- Job: second compound gear in a servo's train, at the bottom of a stack of two on one pin.
- Datum: the pocket floor it runs on, z 0. Pin: 1.0 mm, hardened, entering from below.
- Input: 10 teeth, module 0.12, 20°, shift 0.55, tip 1.54 mm, z 0.1 to 0.75, at 3.66 mm centres; reduction 51:10.
- Output: 44 teeth, module 0.15, 25°, tip 6.91 mm, z 0.75 to 1.45, at 4.35 mm centres; reduction 44:13.
- Obstacles: the pocket is 6.44 mm across. On the output gear's axis a bush has a flange level with the floor and a neck of 1.18 mm radius above it.
- The gear above rests on this one at z 1.65.
- Stall torque about 45 mN m; 2,900 rpm unloaded.
- Greased; 5,000 a year.

Space across the floor governs the wheel. With 51 teeth of module 0.12 it is 6.22 mm over the tips, and passes the bush's neck by 4.35 − 3.11 − 1.18 = 0.06 mm.

It must not drag over the flange either. A hub 1.72 mm across and 0.1 mm high lifts it off the floor and takes the thrust near the pin. The wheel's face is 0.45 mm, which leaves 0.2 mm under the 44-tooth wheel.

The 13-tooth pinion runs on up to z 1.65, past its mate, and so serves as the spacer for the gear above. Its shift of 0.55 leaves a 0.35 mm rim over the 1.02 mm bore.

The wheel's tooth gaps are wide enough for fully round roots, which lowers the stress there. The gear is moulded in one piece from 16MnCr5 powder, since a hob could not run out against the wheel. It is then reamed and case hardened.

The part in CadQuery (millimetres):

```python
"""Second gear."""

import math
import cadquery as cq

UPPER_SEAM = 13.8
TIP_CLEARANCE, ROOT_ROUND, FULL_ROUND = 0.2, 0.3, 0.5  # in modules; the second wheel's wide gaps take the full round


class Mesh:
    def __init__(self, module, pressure, pinion, wheel, shift, pinion_d, wheel_d, face, backlash, wheel_round=ROOT_ROUND):
        self.module, self.pressure = module, pressure
        self.pinion, self.wheel, self.shift = pinion, wheel, shift
        self.pinion_d, self.wheel_d, self.face = pinion_d, wheel_d, face
        self.backlash, self.wheel_round = backlash, wheel_round


MESHES = [
    Mesh(0.12, 20, 9, 34, 0.62, 1.42, 4.2, 0.4, 0.03),  # motor pinion to first gear
    Mesh(0.12, 20, 10, 51, 0.55, 1.54, 6.22, 0.45, 0.025, FULL_ROUND),  # first gear to second
    Mesh(0.15, 25, 13, 44, 0.55, 2.38, 6.91, 0.7, 0.02),  # second gear to third
    Mesh(0.18, 25, 16, 32, 0.4, 3.38, 5.99, 1.3, 0.015),  # third gear to fourth
    Mesh(0.2, 25, 12, 30, 0.5, 2.96, 6.52, 3.0, 0.01),  # fourth gear to output
]
HUB_H, HUB_WALL, WHEEL_GAP = 0.1, 0.35, 0.2
RUN_PLAY = 0.02
MAIN_PIN_REACH = 4.35  # from the output axis
MAIN_PIN_D = 1.0
CENTRES = [mesh.module * (mesh.pinion + mesh.wheel) / 2 for mesh in MESHES[:2]] + [MAIN_PIN_REACH] * 3
LEVELS = [UPPER_SEAM + sum(mesh.face + WHEEL_GAP for mesh in MESHES[1:k]) for k in range(1, len(MESHES))]
WHEEL_FOOT = [LEVELS[1], *LEVELS]
WHEEL_TOP = [foot + mesh.face for foot, mesh in zip(WHEEL_FOOT, MESHES)]
SECOND_FLOOR = WHEEL_FOOT[1] - HUB_H


def level(z):
    return cq.Workplane("XY", origin=(0, 0, z))


def involute(angle):
    return math.tan(angle) - angle


def teeth(plane, mesh, count, shift, tip_r, root_r, root_round=ROOT_ROUND):
    """An involute spur gear with round roots and a tooth on +X."""
    pressure, pitch_r = math.radians(mesh.pressure), mesh.module * count / 2
    base_r = pitch_r * math.cos(pressure)
    thickness = mesh.module * (math.pi / 2 + 2 * shift * math.tan(pressure)) - mesh.backlash / 2

    def flank(r, tooth, side):
        half = thickness / (2 * pitch_r) + involute(pressure) - involute(math.acos(min(1, base_r / r)))
        angle = 2 * math.pi * tooth / count + side * half
        return (r * math.cos(angle), r * math.sin(angle))

    start_r = max(base_r, root_r + root_round * mesh.module)
    radii = [start_r + (tip_r - start_r) * share for share in (0, 0.1, 0.3, 0.6, 1)]
    outline = plane.moveTo(*flank(start_r, 0, -1))
    for k in range(count):
        outline = (
            outline.spline([flank(r, k, -1) for r in radii[1:]], includeCurrent=True)
            .lineTo(*flank(tip_r, k, 1))
            .spline([flank(r, k, 1) for r in radii[-2::-1]], includeCurrent=True)
            .threePointArc(flank(root_r, k + 0.5, 0), flank(start_r, k + 1, -1))
        )
    return outline.close()


def pinion_teeth(plane, k):
    mesh = MESHES[k]
    return teeth(plane, mesh, mesh.pinion, mesh.shift, mesh.pinion_d / 2, CENTRES[k] - mesh.wheel_d / 2 - TIP_CLEARANCE * mesh.module)


def wheel_teeth(plane, k):
    """The wheel's shift takes up what the pinion's leaves of the centre distance."""
    mesh = MESHES[k]
    pressure, mean_count = math.radians(mesh.pressure), (mesh.pinion + mesh.wheel) / 2
    working = math.acos(mesh.module * mean_count * math.cos(pressure) / CENTRES[k])
    shift = (involute(working) - involute(pressure)) * mean_count / math.tan(pressure) - mesh.shift
    return teeth(plane, mesh, mesh.wheel, shift, mesh.wheel_d / 2, CENTRES[k] - mesh.pinion_d / 2 - TIP_CLEARANCE * mesh.module, mesh.wheel_round)


k = 1

foot, top, bore, lead_in = SECOND_FLOOR, WHEEL_FOOT[3], MAIN_PIN_D + RUN_PLAY, 0.15
wheel_foot, wheel_top = WHEEL_FOOT[k] - foot, WHEEL_TOP[k] - foot

wheel = wheel_teeth(level(wheel_foot), k).extrude(MESHES[k].face)
pinion = pinion_teeth(level(wheel_top), k + 1).extrude(top - WHEEL_TOP[k])
hub = level(0).circle(bore / 2 + HUB_WALL).extrude(wheel_foot)

# the pin enters from below
result = (
    hub.union(wheel)
    .union(pinion)
    .faces("<Z")
    .workplane(origin=(0, 0, 0))
    .cskHole(bore, bore + 2 * lead_in, 90)
)
```
